The rear end of a 20 mm air cylinder needs a plug that seals it and carries the piston's end stop. Measured rearward from the seat's shoulder, the aluminium body offers a 21.03 mm bore, 4.0 mm deep; the shoulder narrows to 20.03 mm. From 2.6 mm to the mouth the bore's wall is a free collar, 0.7 mm thick, that can be rolled inward. Nothing may stand out of the mouth. An O-ring 19 x 1 does the sealing. A urethane stop ring, 15.4 mm across with a barbed foot 16.1 mm wide and 1.0 mm high, must be held without glue and stand 1.5 mm proud toward the piston. Proof pressure of 1.6 MPa pushes with about 555 N, and piston blows reach about 800 N. 30,000 are needed a year, for oily air at -10 to 60 °C.

The collar is rolled against this piece, so it must be harder than the body: stainless 303, turned from bar. The register is 20.96 mm, which leaves 0.07 mm in the seat before the body is coated. At 2.7 mm, just past the collar's root, a 45° bevel begins and runs to the outer face at 3.8 mm. The collar lies down on it and stays below the body's end.

The O-ring groove, 19.5 mm across its floor, leaves 0.77 mm for a 1 mm cord: about 24 % squeeze. The stop ring snaps into a recess 1.0 mm deep that widens from 15.4 to 16.4 mm, so its barb is trapped. Under the recess 2.8 mm of steel remains. As a simply supported disc it sees about 1.24 × 1.6 × 10.5² / 2.8² = 28 MPa at proof pressure. Register, groove and recess are cut in one chucking, so they run true to each other.

CAD program (FreeCAD, mm):

```python
"""Rear closure. The face toward the piston lies on z = 0."""

import FreeCAD as App
import Part
from FreeCAD import Vector

EDGE = 0.2  # edge break
COAT_ROOM = 0.03  # the body's bores are cut so much over size: the hard coat closes them by 0.025
NECK_D = 21 + COAT_ROOM
CUSHION_D = 15.4
RECESS_DEPTH, RECESS_FLOOR_D, RECESS_R = 1, 16.4, 0.2
PLUG_D = 20.96  # register in the body's seat
CLOSURE_RIM, CLOSURE_T = 2.7, 3.8
CLOSURE_BEVEL = CLOSURE_T - CLOSURE_RIM  # at 45 degrees, under the body's collar
CLOSURE_GROOVE_AT, CLOSURE_GROOVE_D, CLOSURE_GROOVE_WIDTH = 0.7, 19.5, 1.4


def edges_at(shape, z):
    """The edges centred at that height."""
    return [e for e in shape.Edges if abs(e.CenterOfMass.z - z) < 1e-4]


def band(d_in, d_out, start, width):
    """A plain ring or groove."""
    base = Vector(0, 0, start)
    return Part.makeCylinder(d_out / 2, width, base).cut(Part.makeCylinder(d_in / 2, width, base))


def recess(face, way):
    """The dovetailed recess for a cushion, sunk from the face at that z along way."""
    cone = Part.makeCone(CUSHION_D / 2, RECESS_FLOOR_D / 2, RECESS_DEPTH, Vector(0, 0, face), Vector(0, 0, way))
    return cone.makeFillet(RECESS_R, edges_at(cone, face + way * RECESS_DEPTH))


plug = PLUG_D / 2
closure = Part.makeCylinder(plug, CLOSURE_T)
closure = closure.makeChamfer(EDGE, edges_at(closure, 0))
closure = closure.makeChamfer(CLOSURE_BEVEL, edges_at(closure, CLOSURE_T))
closure = closure.cut(band(CLOSURE_GROOVE_D, NECK_D, CLOSURE_GROOVE_AT, CLOSURE_GROOVE_WIDTH))
closure = closure.cut(recess(0, 1))

result = closure
Part.show(result)
```
